Ten copper contact fingers of a breaker pole ride on one swinging carrier, at 690 V and close to the arc. Positions are from its pivot axis, contacts closed.
- Pivot: 14.3 mm blind holes, 5.5 mm deep, in chamber walls 100 mm apart. The chamber splits at this axis, and from there its side walls close in by 0.6° each.
- Fingers: 8 mm thick, pitch 8.2, on an 8 x 95 mm pin 11 mm back and 86 up, with bosses of 12 mm radius.
- Each finger's 6.2 mm spring seats 10 mm forward, 120 up. Its heel stops 3 mm forward, 42 to 49 up.
- Drive link: 8 mm thick, on a pin 22 mm forward and 78 up, 8 mm thick with a 9 mm knurled end.

It opens 17° forward; the front wall is 54 mm away. A short circuit puts 17 kN on the link, so 17 x 81 / 86 = 16 kN on the fingers. 6,000 a year.

The carrier must insulate, stand an arc nearby and take 16 kN, so it is glass-filled polyester (SMC), pressed hot in a steel mould. The pin holes are drilled and reamed afterwards.

The fingers' pin could not bear the fault alone. Over 82 mm, 16,000 x 82 / 8 = 164,000 N mm would give an 8 mm pin about 3300 MPa. A saddle of 12.2 mm radius therefore runs along the 10 mm thick wall, 0.2 mm from the bosses, and takes the push.

The body is 98 mm wide and leaves 1 mm to each chamber wall at the split. Open, its top stands 130 x sin 17° = 38 mm forward, where the walls' draft leaves 0.6 mm. The trunnions end 0.5 mm short of their holes' floors, and their 0.3 mm of play in the holes lets the top lean 130 x 0.3 / 110 = 0.35 mm. Together that is 0.85 mm, so as drawn the open carrier can rub. The body must be 97 mm wide: that leaves 1.1 mm there, and cheeks of about 7 mm. Trunnions of 14 mm are moulded on, as the split chamber lets them be laid in. Side cheeks about 7.5 mm thick grip the finger pin.

Two lugs, 9.8 mm thick and 8.4 mm apart, hold the link. One is bored 8 mm, the other 9 mm for the knurl. Ten pockets, 7 mm wide and deep, keep the springs in line. The wall's face stops the heels; below them it is left open.

CAD program (CadQuery, mm):

```python
"""Contact carrier. In a short circuit the fingers' bosses bear in its saddle, and so spare their pin.

Points are (y, z) from the breaker's datum, not from the pivot: the pivot axis lies at y 174, z 150. Forward is -y, up is +z.
"""

import math
import cadquery as cq


def polar(centre, radius, angle):
    return (centre[0] + radius * math.cos(math.radians(angle)), centre[1] + radius * math.sin(math.radians(angle)))


def about(middle, half):
    return (middle - half, middle + half)


def both(half):
    return (-half, half)


SIDES = (-1, 1)
TIGHT = 0.03  # off the hole for a stock pin that is pressed into it
FLOAT = 0.2  # between neighbours on a shaft
DRAFT = 1
SMC_DRAFT = 0.6
SPLIT_Y = 174
POCKET_HALF = 50
FINGER_PITCH = 8.2
FINGER_COUNT = 10
FINGERS = [(k - (FINGER_COUNT - 1) / 2) * FINGER_PITCH for k in range(FINGER_COUNT)]
CARRIER_PIVOT, CARRIER_PIN, FINGER_PIVOT = (SPLIT_Y, 150), (152, 228), (185, 236)
CARRIER_HALF, CARRIER_WALL, CARRIER_TOP, CARRIER_LUG, TRUNNION_D = 49, (161, 171), 280, 14, 14
FINGER_PIN_D = 8
FINGER_BOSS = 12
FINGER_SPRING = ((164, 270), (180, 270))
POLE_LINK_T = 8  # it props 17 kN in a short circuit
CRANK_X = POLE_LINK_T / 2 + FLOAT


def block(x, y, z, draft=0):
    """A block between the spans x, y and z; with draft it narrows from y[0] to y[1]."""
    origin = (sum(x) / 2, y[0], sum(z) / 2)
    width, length, height = abs(x[1] - x[0]), abs(y[1] - y[0]), abs(z[1] - z[0])
    if y[1] > y[0]:
        base = cq.Workplane("ZX", origin=origin).rect(height, width)
    else:
        base = cq.Workplane("XZ", origin=origin).rect(width, height)
    return base.extrude(length, taper=draft)


def rod(x, d, centre):
    """A cylinder along x, at a centre given in y and z."""
    return cq.Workplane("YZ", origin=(x[0], *centre)).circle(d / 2).extrude(x[1] - x[0])


(front, back), pivot_z = CARRIER_WALL, CARRIER_PIVOT[1]
inside, high = FINGER_COUNT * FINGER_PITCH / 2 + 0.1, (pivot_z - 10, CARRIER_TOP)

# lugs, rounded about the pin and flared towards the wall
root = (front + 5, CARRIER_PIN[1])
tangent = math.degrees(math.acos((8.5 - 13) / (root[0] - CARRIER_PIN[0])))
outline = (
    cq.Workplane("YZ")
    .moveTo(*polar(CARRIER_PIN, 8.5, tangent))
    .threePointArc(polar(CARRIER_PIN, 8.5, 180), polar(CARRIER_PIN, 8.5, -tangent))
    .lineTo(*polar(root, 13, -tangent))
    .lineTo(*polar(root, 13, tangent))
    .close()
    .extrude(CARRIER_LUG + 1, both=True)
)
lugs = [
    block((s * CRANK_X, s * CARRIER_LUG), (front, 142), about(CARRIER_PIN[1], 14), SMC_DRAFT).intersect(outline)
    for s in SIDES
]

# wall, open below the fingers
spread = (SPLIT_Y - front) * math.tan(math.radians(DRAFT))
carrier = (
    block(both(CARRIER_HALF), (SPLIT_Y, front), high, DRAFT)
    .union(lugs[0])
    .union(lugs[1])
    .cut(block(both(inside), (SPLIT_Y, back), (100, 300)))
    .cut(block(both(inside + spread), (front, SPLIT_Y), (100, 188 + spread), DRAFT))
)

# saddle for the fingers' bosses
carrier = carrier.union(block(both(inside + 1), (back, SPLIT_Y), about(FINGER_PIVOT[1], 8), 5))
carrier = carrier.cut(rod(both(inside), 2 * (FINGER_BOSS + FLOAT), FINGER_PIVOT))

# cheeks, with the ears for the finger pin and the trunnions
for s in SIDES:
    carrier = (
        carrier.union(block((s * inside, s * CARRIER_HALF), (SPLIT_Y, 184), high, DRAFT))
        .union(
            block((s * (inside + 0.3), s * (CARRIER_HALF - 0.3)), (184, 196), about(FINGER_PIVOT[1], 16), DRAFT)
        )
        .union(rod((s * (inside + 2), s * (POCKET_HALF + 5)), TRUNNION_D, CARRIER_PIVOT))
    )

# spring seats
seats = (
    cq.Workplane("XZ", origin=(0, back, 0))
    .pushPoints([(x, FINGER_SPRING[0][1]) for x in FINGERS])
    .circle(7 / 2)
    .extrude(back - FINGER_SPRING[0][0], taper=DRAFT)
)

# pin holes
carrier = (
    carrier.cut(seats)
    .cut(rod(both(CARRIER_HALF), FINGER_PIN_D - TIGHT, FINGER_PIVOT))
    .cut(rod((0, -CARRIER_LUG), 8, CARRIER_PIN))
    .cut(rod((0, CARRIER_LUG), 9, CARRIER_PIN))
)

result = carrier
```
